The wing's stroke axis is a bending film, 51 µm polyimide, held between stiff faces. This piece is one of the two faces on the fixed side; two are used in each of four linkages, 160 a year.

Datum: the front wall of the frame at x 0, the actuator's axis at z 0. The fixed link stops on that wall. Above and below it are shelves with inner faces at z ±1.67 mm, reaching out to x 0.42; they should hold the link in height. A side plate backs the link: it reaches x 0.42, and a lug 1.8 mm tall reaches x 0.72. The film must be free to bend from x 0.82 outward, and is 1.8 mm tall there.

The pivot takes up to 0.6 N along x, reversing at 330 Hz. The film may bend nowhere but in its free length, so the edge at x 0.82 must be straight and stiff. The film is bonded to one face.

The face has to be far stiffer than the film along x, the direction in which the film bends. I use M55J carbon-epoxy, 0.07 mm thick, with its fibres along x. The load itself is slight: 0.6 / (1.8 × 0.07) = 4.8 MPa, even if one skin takes it all.

The outline is 0.82 mm long, from the wall to the start of the free film. The first 0.35 mm is a foot 3.32 mm wide, which nests between the shelves with 0.01 mm on each side and sets the height of the stroke axis. It ends before the shelves do. Beyond it the skin narrows to 1.8 mm, the height of lug and film.

The outer edge is cut by laser in the whole sheet before lamination on pins, so the cut places the flexure. The rest is cut free afterwards together with the film. The inside corners have a 0.08 mm radius.

CAD program (FreeCAD, mm):

```python
"""Main ground skin, drawn flat about its middle plane: x runs outward from the front wall, and y is the brief's z.
FRONT_WEB_X and MAIN_X count from the robot's centre."""

import FreeCAD as App
import Part
from FreeCAD import Vector

PLATE = 0.16  # carbon sheet of the frames
SKIN = 0.07  # carbon on each side of a flexure film
GLUE_GAP = 0.01  # on each side of a sheet in its slot
SLOT = PLATE + 2 * GLUE_GAP
CORNER = 0.08  # inside corners leave room for the beam; on a tab's tip it is the lead-in
FRONT_WEB_X = 12.5
FRONT_FACE = FRONT_WEB_X + PLATE / 2  # the linkages stop on it
SHELF_Z = 1.75
MAIN_FLEXURE = 0.8
FOOT_LENGTH = 0.35  # the wide foot nests between the shelves
MAIN_X = 13.8
MAIN_WIDTH = 1.8
MAIN_GROUND, MAIN_FOOT = MAIN_X - MAIN_FLEXURE / 2 - FRONT_FACE, 2 * SHELF_Z - SLOT


def nearest(shape, *points):
    return [min(shape.Edges, key=lambda e: e.CenterOfMass.distanceToPoint(Vector(*p, 0))) for p in points]


def stepped_plate(length, width, step, step_width, thickness):
    """Along X from the origin; its first part, as long as step, has a width of its own."""
    narrow = min(width, step_width) / 2
    foot = Part.makeBox(step, step_width, thickness, Vector(0, -step_width / 2, -thickness / 2))
    rest = Part.makeBox(length - step, width, thickness, Vector(step, -width / 2, -thickness / 2))
    plate = foot.fuse(rest).removeSplitter()
    corners = [(x, s * y) for x, y in ((step, narrow), (0, step_width / 2)) for s in (1, -1)]
    return plate.makeFillet(CORNER, nearest(plate, *corners))


thickness = SKIN

result = stepped_plate(MAIN_GROUND, MAIN_WIDTH, FOOT_LENGTH, MAIN_FOOT, thickness)
Part.show(result)
```
